- Bridges sideways from a chassis beam to the upright that carries a track's driving wheel.
- Datum: the beam's middle plane and top face. The beam is 20 mm wide, and the part stands on its last 40 mm.
- The upright is 40 mm long in the direction of travel. Its near face stands 41 mm inboard of the datum plane, and its foot is level with the beam's top.
- The wheel's load acts in the datum plane: 1,340 N forward and 380 N down. It also twists the part by 71 N m about its own axis.
- Height available above the beam: 30 mm.
- Outdoors, with frequent reversing. 100 a year.

Twist and bending come together, so I want a closed section. Rectangular tube, 40 x 20 with a 3 mm wall, lies flat on the beam. Its 40 mm side matches both the beam's end and the upright, and its 20 mm height fits the 30 available.

The twist gives 71,000 / (2 × 17 × 37 × 3) = 19 MPa of shear. At the upright, 41 mm from the load, bending adds 20 MPa from the forward pull and 9 MPa from the downward one. These are averages. The walls also flex where the loads enter through the welds, which is why I use 3 mm and S355.

The piece is sawn square at 51 mm: 20 across the full width of the beam and 31 on to the upright. It has no holes. The open outer end gives access for a stiffening plate to be welded inside, over the beam.

CAD program (build123d, mm):

```python
"""Sprocket stub.

Z runs inboard from the outer end, which is 10 mm outboard of the beam's middle plane.
X points up, and the beam's top face is at x = -10. Y lies along the beam.
"""

from build123d import *

TUBE_H = 40
TUBE_W = 20
TUBE_R = 4
MOUNT_WALL = 3  # this part carries the track's pull
ARM_OFFSET = 51
STUB_L = ARM_OFFSET
length = STUB_L
holes = ()
wall = MOUNT_WALL

with BuildPart() as tube:
    with BuildSketch():
        RectangleRounded(TUBE_W, TUBE_H, TUBE_R)
        RectangleRounded(TUBE_W - 2 * wall, TUBE_H - 2 * wall, TUBE_R - wall, mode=Mode.SUBTRACT)
    extrude(amount=length)
    for d, z in holes:
        with Locations(Location((TUBE_W / 2, 0, z), (0, 90, 0))):
            Hole(d / 2)

result = tube.part
```
